- Closes the rear of a coupling socket, backs up the valve spring and limits the valve's lift. Users remove it to renew the valve.
- Datum: the barrel's rear face, 32.5 in diameter; depths run inward.
- Barrel: M24 x 1.5 thread to 11; relief 24.2 from there to 14; cone from 22.2 to 20.4 at 15.7; seal bore 20.3 from 15.7 to 18.5; then a 17.4 chamber.
- O-ring 17 x 2 in the seal bore.
- Valve: its end, a ring of 13 to 16.5 diameter, lies at 22.5 when shut and must stop after 3.4.
- Spring: 12.5 outside, 7.5 inside; its end belongs at 2.5.
- 0.3 MPa over the seal bore, 97 N outward.
- Acids, 5 to 50 °C, no metal.
- No more than 5 mm may stand behind the barrel.
- 5,000 a year.

One PFA moulding does all three jobs. It parts under the flange, and the stem, O-ring seat and thread unscrew from the tool, so no seam crosses the seal.

The stem is 17.1 mm where the O-ring sits. With the 20.3 bore that leaves about 1.6 mm for a 2 mm cord, a squeeze of just under 20%. The stem runs on to a depth of 19.1, where its end stops the valve after 3.4 mm.

Inside, a 14.4 bore clears the spring and evens out the walls. Its floor is at 2.5, with a 7.2 boss that centres the spring.

The flange matches the barrel at 32.5 and is 2.5 thick. It seats on the rear face, so the stop's depth does not depend on how hard the cap is tightened.

A hexagon for a 14 mm key is sunk 3.5 into the cap's outer face, because a raised head would add length. It leaves 1.5 mm of floor round the boss.

The model, in build123d:

```python
"""End cap. Closes the barrel, seats the spring and stops the valve.

z runs from the socket's mouth to the cap's outer face. The barrel's rear face, the brief's datum, is at BODY_L, and depths run toward -z.
"""

from math import radians, tan
from build123d import *

DRAFT = 0.75
PLAY = 0.3  # across a running fit
CAP_GLAND = 2.8
SOCKET_L, BODY_L = 85, 82.5
REAR_D = 32.5
FLOOR_Z = 34
CHAMBER_END = 64
CAP_STEM_D = 17.1
CAP_SEAL_D = 20.3
CAP_THREAD, CAP_THREAD_Z = 24, 71.5  # M24 x 1.5
CAP_BORE, CAP_BOSS, CAP_KEY, CAP_KEY_DEPTH = 14.4, 1.8, 14, 3.5
VALVE_BORE = 7.5
SOCKET_POCKET_Z = 13
SOCKET_VALVE_L = 26
LIFT = 3.4
SPRING_FITTED = 33
CAP_FLOOR = FLOOR_Z + SOCKET_POCKET_Z + SPRING_FITTED


def draft(length, angle=DRAFT):
    """What the draft adds to a diameter over this length."""
    return 2 * length * tan(radians(angle))


def outline(*points, plane=Plane.XY):
    with BuildSketch(plane) as sketch:
        with BuildLine():
            Polyline(*points, close=True)
        make_face()
    return sketch.sketch


def half_section(*points):
    """Half of a round piece's section, from (diameter, z) points."""
    return outline(*[(d / 2, z) for d, z in points], plane=Plane.XZ)


tip, floor, shoulder = FLOOR_Z + SOCKET_VALVE_L + LIFT, CAP_FLOOR, CHAMBER_END + CAP_GLAND
with BuildPart() as cap:
    revolve(half_section((0, floor - CAP_BOSS), (VALVE_BORE - 1, floor - CAP_BOSS), (VALVE_BORE - PLAY, floor), (CAP_BORE, floor),
                         (CAP_BORE + draft(floor - tip), tip), (CAP_STEM_D - draft(shoulder - tip), tip), (CAP_STEM_D, shoulder),
                         (CAP_SEAL_D - 0.2, shoulder), (CAP_THREAD, CAP_THREAD_Z - 1), (CAP_THREAD, BODY_L),
                         (REAR_D, BODY_L), (REAR_D, SOCKET_L), (0, SOCKET_L)))
    fillet(cap.edges().group_by(Axis.Z)[-1], 1)
    with BuildSketch(Plane.XY.offset(SOCKET_L)):
        RegularPolygon((CAP_KEY + PLAY) / 2, 6, major_radius=False)
    extrude(amount=-CAP_KEY_DEPTH, taper=DRAFT, mode=Mode.SUBTRACT)

result = cap.part
```
